A shallow solid-wood case needs a panel to close its rear, hold it square while the glue sets and carry a velvet lining. The panel lies flush in a rebated opening 1,192 x 378 mm with a 6 mm ledge all round, and the rebate will be cut to the panel's thickness, up to 6 mm. The product stands free in a room at 30 to 65 % humidity, so the rear is seen, its mass counts, and the yearly need is 20,000.

Movement decides the material. Solid oak 377 mm wide would change by about 4.5 mm between the humidity limits (0.2 % for each 1 % of moisture, over 6 %), which would split it or force the case. MDF bought with an oak face stays put and matches the case from behind.

It is 3 mm thick and weighs about 1 kg; 6 mm would add another. Glued round its whole rim, a thin sheet is stiff enough in its own plane to keep the case square.

The panel saw cuts a plain rectangle of 1,191 x 377 mm. The 1 mm of play each way lets it drop in while the glue is wet, and the rebate hides the raw edges.

The part in FreeCAD (millimetres):

```python
"""Back."""

import FreeCAD as App
import Part
from FreeCAD import Vector

WIDTH = 396
DOOR_H = 1220
FINGER_LIP = 10
WALL, HOUSING = 15, 6
BACK_T = 3
INNER = WIDTH - 2 * WALL
CASE_H = DOOR_H - FINGER_LIP
HOUSED_L = INNER + 2 * HOUSING
BACK_SIZE = (CASE_H - 2 * (WALL - HOUSING) - 1, HOUSED_L - 1)

result = Part.makeBox(*BACK_SIZE, BACK_T, Vector(-BACK_SIZE[0] / 2, -BACK_SIZE[1] / 2, -BACK_T))
Part.show(result)
```
